Sixty gantry slides a year need a head that closes the upper end and carries the drive motor beside the ball screw. With the datum on the slide's centreline at its back face and y pointing backward, the body has M5 threads at x ±71, y −8 and −50, the bellows frame M4 at x ±72, y −90, and two buffers, 1.7 kN each, M6 at x ±15, y −72. The screw's axis is at (0, −40). A 60 mm square motor mount stands at (48.8, 29.6) on four M5, 26 × 42 apart; its 17 mm shaft passes down to a belt with 240 N of pull and must shift 1.5 mm each way along the line between the axes, while a 37 mm bearing in the mount rests on this part. A cable chain's foot takes two M4 at x −32, y −44.5 ±14, tool leads pass at (2, −44.5), and a lead clamp hangs at (13, −12).

The head reaches 100 mm forward to cover bellows and body, and 60 mm backward to carry the motor mount, so it is a 160 × 160 mm plate. I mill it from 12 mm 6061-T6, which leaves 6.5 mm under the sunk M5 heads and gives the buffer studs ample thread.

Belt tension is set by moving the whole mount. Its four screws pass through slots turned to the line between the two axes, with 1.5 mm of way at each side. The shaft's hole is 25 mm: the 17 mm shaft keeps 2.5 mm of air at either end of the adjustment, and the 37 mm bearing ring still rests on a rim at least 4.5 mm wide.

The 16 mm lead hole lies under the chain's own mouth, so the tool leads drop straight through a grommet. The clamp's screw is sunk from above and can be tightened after the leads are pulled straight.

The model, in FreeCAD:

```python
"""Top plate."""

import math
import FreeCAD as App
import Part
from FreeCAD import Vector

SLIDE_WIDTH = 160
SLIDE_HEIGHT = 100
SLIDE_SEAT = 54  # height of the rail seats
PORT_IN, PORT_Z = 9, 8
BUFFER_STUD = (6, 8)
SLIDE_BUFFER_Z = 18
SLIDE_BUFFER_SPAN = 30  # a pair at each end stops the tool carriage before its bellows closes
FRAME_SCREW_IN = 8
FRAME_SCREW_DOWN = 10
TOP_DEPTH, TOP_T = 160, 12
SCREW_Z = 40
BELT_CENTRES = 85
BELT_ANGLE = 35
TOWER_X = BELT_CENTRES * math.sin(math.radians(BELT_ANGLE))
TOWER_Y = BELT_CENTRES * math.cos(math.radians(BELT_ANGLE)) - SCREW_Z
MOUNT_SCREWS = (26, 42)
BELT_PLAY = 1.5
SHAFT_WAY = 25
CABLE_WAY = 16
LEAD_CLAMP_AT = (13, -12)
SLIDE_CHAIN_HEIGHT = 36
SLIDE_CHAIN_AT = (2, -44.5)
ANCHOR = (24, 52, 30)
UP = Vector(0, 0, 1)
DOWN = Vector(0, 0, -1)
BOTH = (-1, 1)
CLEARANCE = {4: 4.5, 5: 5.5}
COUNTERBORE = {4: 7.5, 5: 9.5}


def plain(d, points, depth):
    return [Part.makeCylinder(d / 2, depth, Vector(*p), DOWN) for p in points]


def tapped(size, points, depth):
    return plain(size, points, depth)


def sunk(size, points, depth, sink=None):
    return plain(CLEARANCE[size], points, depth) + plain(COUNTERBORE[size], points, sink or size + 0.5)


def slot(length, width, angle, point, depth):
    """A slot upwards from its middle; length is between the centres of its ends."""
    a, r = length / 2, width / 2
    wire = Part.Wire([
        Part.LineSegment(Vector(-a, -r, 0), Vector(a, -r, 0)).toShape(),
        Part.Arc(Vector(a, -r, 0), Vector(a + r, 0, 0), Vector(a, r, 0)).toShape(),
        Part.LineSegment(Vector(a, r, 0), Vector(-a, r, 0)).toShape(),
        Part.Arc(Vector(-a, r, 0), Vector(-a - r, 0, 0), Vector(-a, -r, 0)).toShape()])
    solid = Part.Face(wire).extrude(UP * depth)
    solid.Placement = App.Placement(Vector(*point), App.Rotation(UP, angle))
    return solid


def grid(dx, dy, z, x=0, y=0):
    """The corners of a rectangle about x, y; two points if one side is 0."""
    return sorted({(x + i * dx / 2, y + j * dy / 2, z) for i in BOTH for j in BOTH})


ports = [(s * (SLIDE_WIDTH / 2 - PORT_IN), z) for s in BOTH for z in (PORT_Z, SLIDE_SEAT - 4)]
frame_screws = [(s * (SLIDE_WIDTH / 2 - FRAME_SCREW_IN), SLIDE_HEIGHT - FRAME_SCREW_DOWN) for s in BOTH]

ANCHOR_X = SLIDE_CHAIN_AT[0] - SLIDE_CHAIN_HEIGHT / 2
TOP_PLATE_HOLES = {
    "body": sunk(5, [(x, -z, TOP_T) for x, z in ports], TOP_T),
    "shaft": plain(SHAFT_WAY, [(TOWER_X, TOWER_Y, TOP_T)], TOP_T),
    "leads": plain(CABLE_WAY, [(*SLIDE_CHAIN_AT, TOP_T)], TOP_T),
    "lead clamp": sunk(4, [(*LEAD_CLAMP_AT, TOP_T)], TOP_T),
    "anchor": tapped(4, grid(0, 28, TOP_T, ANCHOR_X - ANCHOR[0] + 8, SLIDE_CHAIN_AT[1]), TOP_T),
    "buffer": tapped(BUFFER_STUD[0], grid(SLIDE_BUFFER_SPAN, 0, TOP_T, 0, -SLIDE_SEAT - SLIDE_BUFFER_Z), TOP_T),
    "bellows": sunk(4, [(x, -z, TOP_T) for x, z in frame_screws], TOP_T, 5)}
MOUNT_SLOTS = [slot(2 * BELT_PLAY, CLEARANCE[5], 90 - BELT_ANGLE, point, TOP_T)
               for point in grid(*MOUNT_SCREWS, 0, TOWER_X, TOWER_Y)]

plate = Part.makeBox(SLIDE_WIDTH, TOP_DEPTH, TOP_T, Vector(-SLIDE_WIDTH / 2, -SLIDE_HEIGHT, 0))
plate = plate.cut(MOUNT_SLOTS)
for holes in TOP_PLATE_HOLES.values():
    plate = plate.cut(holes)

result = plate.removeSplitter()
Part.show(result)
```
